A toy robot's left ear is a tinted ring with a lamp behind it, and this piece closes the ring's middle and holds the lamp. In mm, x is backward, y up and z outward from the ring's back. The ring's outline passes (-15, 16.5), (0, 17.5), (12, 16.7), (17.5, 7), (17.5, -4), (11, -10), (9, -16.9), (0, -17.5) and (-13.5, -16.6), with corner radii of 6, 0, 6, 8, 4, 3, 3, 0 and 6. Its opening is that outline moved in by 3.5 from z = 5 to the front at z = 8, and by 2 behind z = 5. The 3 mm lamp at (8, 2) has its flange's front at z = -0.5 and its tip at 3.7. A child must not be able to push or pull the piece out. It is white; 100,000 a year.

The piece goes in from behind and is glued, so a child's pull meets the ring's shoulder and a push meets the bond. White ABS scatters the lamp's light; how bright the ear looks has to be tried.

The front plate follows the opening with 0.1 mm of play all round and is 1.8 mm thick. A play of 0.03 mm would be too small for a plate 28 mm high: if plate and ring are each 0.05 mm out the wrong way, they would overlap by 0.04 mm and the plate would bind. With 0.1 mm all round, such a pair still has 0.1 mm of play in all. Its face lies 1.2 mm below the ring's, so the ring stands out as a rim. Behind it a 1 mm flange, 1 mm wider all round, bears on the shoulder at z = 5 and carries the glue. The flange stays 0.6 mm clear of the ring's wall, or 0.5 mm where the plate lies against one side of the opening. That leaves room for the stub of the gate, which stands up to 0.5 mm proud and is hidden there.

A tube 5.4 mm across runs back from the flange to z = -0.5, where the lamp's own flange stops against it. Its 3.1 mm bore is blind and ends 0.3 mm beyond the lamp's tip. The lamp is 0.1 mm loose in it, so it is glued in at its flange.

The model, in CadQuery:

```python
"""Left ear centre."""

import math
import cadquery as cq


def tan(degrees):
    return math.tan(math.radians(degrees))


WALL = 2.0
RIB_DRAFT = 0.6  # degrees, on the outside of the lamp's tube
GAP = 0.1  # play of the lamp in its bore, on the diameter
BOND = 0.2  # play of the front plate in the ring's opening, both sides together: it takes up the scatter of two mouldings
GATE_ROOM = 0.6  # the stub of a gate stands up to 0.5 proud
EAR = [(-15, 16.5, 6), (0, 17.5), (12, 16.7, 6), (17.5, 7, 8), (17.5, -4, 4), (11, -10, 3), (9, -16.9, 3), (0, -17.5), (-13.5, -16.6, 6)]
EAR_HIGH = 8
EAR_RING = 3.5
EAR_LAMP = (8, 2)


def outline(points, grow=0.0, z=0.0):
    """A closed outline through corners (x, y) or (x, y, radius), moved out by grow."""
    corners = [cq.Vector(p[0], p[1], 0) for p in points]
    hand = math.copysign(1, sum(a.cross(b).z for a, b in zip(corners, corners[1:] + corners[:1])))
    runs = []
    for k, corner in enumerate(corners):
        into, out = (corner - corners[k - 1]).normalized(), (corners[(k + 1) % len(corners)] - corner).normalized()
        turn = math.atan2(into.cross(out).z, into.dot(out))
        normal = cq.Vector(into.y + out.y, -into.x - out.x, 0).normalized() * hand
        corner = corner + normal * (grow / math.cos(turn / 2))
        if len(points[k]) < 3 or not points[k][2]:
            runs.append((corner, None, corner))
            continue
        bulge = math.copysign(1, turn * hand)
        radius = max(points[k][2] + grow * bulge, 0.3)
        leg = radius * math.tan(abs(turn) / 2)
        runs.append((corner - into * leg, corner - normal * (bulge * radius * (1 / math.cos(turn / 2) - 1)), corner + out * leg))
    first = runs[0][2]
    wire = cq.Workplane("XY", origin=(0, 0, z)).moveTo(first.x, first.y)
    for start, middle, end in runs[1:] + runs[:1]:
        wire = wire.lineTo(start.x, start.y)
        if middle is not None:
            wire = wire.threePointArc((middle.x, middle.y), (end.x, end.y))
    return wire.close()


def prism(points, z0, z1, grow=0.0):
    """The outline at z0, drawn to z1."""
    return outline(points, grow, z0).extrude(z1 - z0)


def post(at, diameter, z0, z1, draft=RIB_DRAFT):
    """A round post of that diameter at z0, narrowing by the draft toward z1."""
    length = abs(z1 - z0)
    return cq.Workplane(
        obj=cq.Solid.makeCone(
            diameter / 2,
            diameter / 2 - length * tan(draft),
            length,
            cq.Vector(*at, z0),
            cq.Vector(0, 0, z1 - z0),
        )
    )


def make_ear_centre_left():
    """Glued into the ring from behind; its socket holds the ear's lamp."""
    bore = cq.Workplane("XY", origin=(*EAR_LAMP, -1)).circle((3 + GAP) / 2).extrude(EAR_HIGH - 4 + 1)
    return (
        prism(EAR, EAR_HIGH - 3, EAR_HIGH - 1.2, -EAR_RING - BOND / 2)
        .union(prism(EAR, EAR_HIGH - 4, EAR_HIGH - 3, -WALL - GATE_ROOM))
        .union(post(EAR_LAMP, 5.4, EAR_HIGH - 4, -0.5))
        .cut(bore)
    )


result = make_ear_centre_left()
```
